Frame of a closed bench cabinet for a 32 kg wafer coater, in solvent vapour; 200 a year. Datum: spindle axis (y rearward), floor underside z 0.

- Deck: lies at z 255 from y -210 to 232; M5 at x ±150, y -197 and 219.
- Feet: M6 at x ±155, y -214 and 207.
- Side covers: at x ±178.
- Front: leans back 12°. Panel cut-out 123 × 99 at x -40, stop button 22 mm at x 105, both 110 down the slope.
- Rear wall, y 232: servo drive, M4 at x -135, z 47 and 203; mains inlet 27.5 × 47.5 at x -80, z 50; 20 mm drain tube at x 0, z 161, M5 at x ±19; manifold, M5 at x 61 and 163, z 172, its fittings reaching in over 83 × 52 between them.
- Floor: circuit board, power supply, resistor.

Cable ties and earths need 35 M4 points, placed by the wiring plan. The chassis is wired from above, and what hangs from the deck through the open sides.

The cabinet needs a floor, a sloping front and a rear wall in fixed relation, and free access from above. I make all three from one blank of 2 mm 304 sheet, which solvent vapour doesn't attack. Every hole and window is laser cut while the sheet is flat, so positions don't depend on later drilling.

Flanges 24 mm wide along the top carry the deck, and others along the sides take the covers. All bends share one 2 mm inside radius. The side flanges stop 42 mm short of each wall's end, so neighbouring ones don't meet in the corners, and 3 mm slots relieve their bends. The short flanges are bent first and the tall walls last.

Threads come from clinched nuts and studs, because 2 mm is too thin to tap. The separator's screw holes are 8.5 mm for M5, so that it can be set to where the drain tube really ends.

CAD program (CadQuery, mm):

```python
"""Chassis."""

from math import cos, dist, radians, sin, tan
import cadquery as cq

DRAIN_Y = 67
M4 = (4, 0.7, 12, 3.3, 15)
WIDTH = 360
HEIGHT = 255
FRONT_Y = -210
REAR_Y = 232
SLOPE = 12
SHEET, BEND_R, FLANGE, FLANGE_HOLE, FLANGE_END, BEND_RELIEF = 2, 2, 24, 13, 42, 3
CLEAR = {3: 3.4, 4: 4.5, 5: 5.5, 6: 6.6}
CLINCH = {5: 6.4, 6: 8.7}
DECK_SCREW_X, COVER_SCREW_IN = 150, 14
HALF = WIDTH / 2 - SHEET
TOE_Y = FRONT_Y - HEIGHT * tan(radians(SLOPE))
PROFILE = [(FRONT_Y + FLANGE, HEIGHT), (FRONT_Y, HEIGHT), (TOE_Y, 0), (REAR_Y, 0), (REAR_Y, HEIGHT), (REAR_Y - FLANGE, HEIGHT)]
LENGTHS = [dist(a, b) for a, b in zip(PROFILE, PROFILE[1:])]
WALLS = [cq.Plane((0, *a), (1, 0, 0), (0, a[1] - b[1], b[0] - a[0])) for a, b in zip(PROFILE, PROFILE[1:])]  # outer faces, z inward
FRONT, FLOOR, REAR = 1, 2, 3
COVER_SCREWS = {k: [FLANGE_END + COVER_SCREW_IN, LENGTHS[k] - FLANGE_END - COVER_SCREW_IN] for k in (FRONT, FLOOR, REAR)}
PLATE = 15
PANEL_AT, PANEL_CUT, STOP_AT, STOP_HOLE = (-40, 110), (123, 99), (105, 110), 22.3
FEET = [(s * 155, y) for s in (-1, 1) for y in (50, LENGTHS[FLOOR] - 25)]
SUPPLY_AT, SUPPLY_PITCH, BOARD_AT, STANDOFF = (-45, 400), 55, (95, 170), (4.2, 10)
DRIVE_AT, DRIVE_PITCH, RESISTOR_AT, RESISTOR_PITCH, INLET_AT, INLET_CUT = (-135, 125), 156, (-95, 170), 90, (-80, 50), (27.5, 47.5)
EARTH_AT = (-30, 90)
EARTH_STEP = 22
FLOOR_EARTH = (140, 320)
PANEL_EARTH = (-90, 95)
DECK_EARTH = (36, 150)
BOARD_HOLES = (90, 60)
TIE_OFFSET = 13
MOTOR_CABLE = 6.9
CONTROL_CABLE = 5.8
DATA_CABLE = 5.2
LOCK_CORD = 5.6
BOWL_CORD = 3.9
EARTH_D = 3
TIES = {"earths 1": (FLOOR, (-35, 457), 90, 2 * EARTH_D), "mains 1": (FLOOR, (-111, 410), 0, 6.8), "mains 2": (FLOOR, (-111, 360), 0, 6.8), "mains 3": (FLOOR, (-90, 292), 155, 7.2),
        "brake 1": (FLOOR, (-131, 240), 180, 4.6), "motor 1": (FLOOR, (-112, 217), 220, MOTOR_CABLE), "encoder 1": (FLOOR, (-78, 217), 240, DATA_CABLE),
        "supply 1": (FLOOR, (10, 338), 270, 3.5), "supply 2": (FLOOR, (50, 250), 0, 3.5),
        "sensors 1": (REAR, (113, 75), 180, 8.4), "sensors 2": (FLOOR, (113, 405), 180, 8.4), "sensors 3": (FLOOR, (113, 275), 180, 8.4),
        "drive 1": (FLOOR, (35, 125), 270, CONTROL_CABLE), "drive 2": (FLOOR, (0, 165), 200, CONTROL_CABLE), "drive 3": (FLOOR, (-76, 248), 225, CONTROL_CABLE),
        "panel 1": (FLOOR, (80, 81), 90, DATA_CABLE), "panel 2": (FLOOR, (6, 61), 120, DATA_CABLE), "stop 1": (FRONT, (92, 200), 0, 3.8), "stop 2": (FLOOR, (138, 95), 180, 3.8),
        "lock 1": (FRONT, (52, 75), 0, LOCK_CORD), "lock 2": (FRONT, (52, 200), 0, LOCK_CORD), "lock 3": (FLOOR, (52, 55), 0, LOCK_CORD),
        "bowl 2": (FRONT, (130, 75), 0, BOWL_CORD), "bowl 3": (FRONT, (130, 200), 0, BOWL_CORD), "bowl 4": (FLOOR, (145, 122), 0, BOWL_CORD),
        "deck 1": (REAR, (DECK_EARTH[0] + TIE_OFFSET, 195), 180, EARTH_D), "cover 1": (FLOOR, (-147, 265), 180, EARTH_D), "cover 2": (FLOOR, (147, 265), 0, EARTH_D)}
SOCKET_COLLAR = 10
TUBE_IN = 5
TUBE_R = 40
TUBE_DROP = 40
FALL = 4
TUBE_HOLE = 23
SEPARATOR_PITCH = 38
SEPARATOR_HOLE = 8.5
TUBE_Z = -PLATE - SOCKET_COLLAR + TUBE_IN
KNEE_Y, KNEE_Z = DRAIN_Y + TUBE_R * (1 - sin(radians(FALL))), TUBE_Z - TUBE_DROP - TUBE_R * cos(radians(FALL))
SEPARATOR_AT = (0, HEIGHT + PLATE + KNEE_Z - (REAR_Y - KNEE_Y) * tan(radians(FALL)))
MANIFOLD, MANIFOLD_AT, MANIFOLD_PITCH, WINDOW = (116, 40, 64), (112, 140), 102, (90, 56)


def grid(pitch_x, pitch_y, at=(0, 0)):
    return [(at[0] + i * pitch_x / 2, at[1] + j * pitch_y / 2) for i in (-1, 1) for j in (-1, 1)]


def pair(pitch, at=(0, 0), upright=False):
    return [(at[0], at[1] + s * pitch / 2) if upright else (at[0] + s * pitch / 2, at[1]) for s in (-1, 1)]


MOUNT_STUDS = {REAR: pair(DRIVE_PITCH, DRIVE_AT, upright=True), FLOOR: pair(RESISTOR_PITCH, RESISTOR_AT)}
EARTH_STUDS = {REAR: [(EARTH_AT[0] + k * EARTH_STEP, EARTH_AT[1]) for k in range(4)], FLOOR: [*pair(2 * FLOOR_EARTH[0], (0, FLOOR_EARTH[1])), PANEL_EARTH]}  # mains, supply, drive, deck; covers, panel
SUPPLY_SCREWS = pair(SUPPLY_PITCH, SUPPLY_AT, upright=True)
COVER_HOLES = [WALLS[wall].toWorldCoords((0, y, FLANGE_HOLE)).toTuple()[1:] for wall in COVER_SCREWS for y in COVER_SCREWS[wall]]
MANIFOLD_SCREWS = pair(MANIFOLD_PITCH, (0, MANIFOLD[2] / 2))


def wall_openings(wall):
    """The holes and windows of one wall of the chassis."""
    manifold = [(MANIFOLD_AT[0] + x, MANIFOLD_AT[1] + z) for x, z in MANIFOLD_SCREWS]
    holes = {FRONT: [(STOP_HOLE, [STOP_AT])],
             FLOOR: [(M4[0], MOUNT_STUDS[FLOOR] + EARTH_STUDS[FLOOR]), (CLINCH[6], FEET), (CLEAR[3], SUPPLY_SCREWS), (STANDOFF[0], grid(*BOARD_HOLES, BOARD_AT))],
             REAR: [(M4[0], MOUNT_STUDS[REAR] + EARTH_STUDS[REAR]), (TUBE_HOLE, [SEPARATOR_AT]), (SEPARATOR_HOLE, pair(SEPARATOR_PITCH, SEPARATOR_AT)), (CLEAR[5], manifold)],
             0: [(CLINCH[5], pair(2 * DECK_SCREW_X, (0, FLANGE - FLANGE_HOLE)))], 4: [(CLINCH[5], pair(2 * DECK_SCREW_X, (0, FLANGE_HOLE)))]}
    windows = {FRONT: [(PANEL_CUT, PANEL_AT)], REAR: [(INLET_CUT, INLET_AT), (WINDOW, (MANIFOLD_AT[0], MANIFOLD_AT[1] + MANIFOLD[2] / 2))]}
    openings = cq.Workplane(WALLS[wall])
    for d, places in holes[wall] + [(M4[0], [at]) for on, at, *_ in TIES.values() if on == wall]:
        openings = openings.pushPoints(places).circle(d / 2)
    openings = openings.extrude(SHEET)
    for size, at in windows.get(wall, []):
        window = cq.Sketch().rect(*size).vertices().fillet(0.5)
        openings = openings.pushPoints([at]).placeSketch(window).extrude(SHEET)
    return openings


def bend_reliefs(wall):
    """Slots at both ends of a wall's right-hand flange."""
    return (
        cq.Workplane(WALLS[wall])
        .pushPoints(pair(LENGTHS[wall] - 2 * FLANGE_END + BEND_RELIEF, (HALF, LENGTHS[wall] / 2), upright=True))
        .slot2D(2 * (BEND_R + SHEET) + BEND_RELIEF, BEND_RELIEF)
        .extrude(SHEET)
    )


def side_flange(wall):
    """A wall's right-hand flange with its bend."""
    plane, outer = WALLS[wall], BEND_R + SHEET
    return (
        cq.Workplane(cq.Plane(plane.toWorldCoords((0, FLANGE_END, 0)), plane.xDir, -plane.yDir))
        .moveTo(HALF - FLANGE, 0)
        .lineTo(HALF - outer, 0)
        .tangentArcPoint((outer, outer))
        .lineTo(HALF, FLANGE)
        .lineTo(HALF - SHEET, FLANGE)
        .lineTo(HALF - SHEET, outer)
        .tangentArcPoint((-BEND_R, -BEND_R))
        .lineTo(HALF - FLANGE, SHEET)
        .close()
        .extrude(-(LENGTHS[wall] - 2 * FLANGE_END))
    )


# right half: a bent tube, open at the top between the deck flanges
chassis = (
    cq.Workplane("YZ")
    .polyline(PROFILE[1:-1])
    .close()
    .extrude(HALF)
    .edges("|X")
    .fillet(BEND_R + SHEET)
    .faces("<X or >X")
    .shell(-SHEET)
)
top = cq.Workplane("XY").box(HALF, PROFILE[-1][0] - PROFILE[0][0], SHEET, centered=False)
chassis = chassis.cut(top.translate((0, PROFILE[0][0], HEIGHT - SHEET)))

for wall in COVER_SCREWS:  # side flanges
    long = LENGTHS[wall] - 2 * FLANGE_END
    edge = cq.Workplane(WALLS[wall]).center(HALF, LENGTHS[wall] / 2).box(2 * (BEND_R + SHEET), long, 2 * SHEET)
    chassis = chassis.cut(edge).union(side_flange(wall)).cut(bend_reliefs(wall))

cover_holes = cq.Workplane("YZ", origin=(HALF, 0, 0)).pushPoints(COVER_HOLES).circle(CLINCH[5] / 2).extrude(-SHEET)
chassis = chassis.cut(cover_holes).mirror("YZ", union=True)

for wall in range(len(WALLS)):
    chassis = chassis.cut(wall_openings(wall))

result = chassis
```
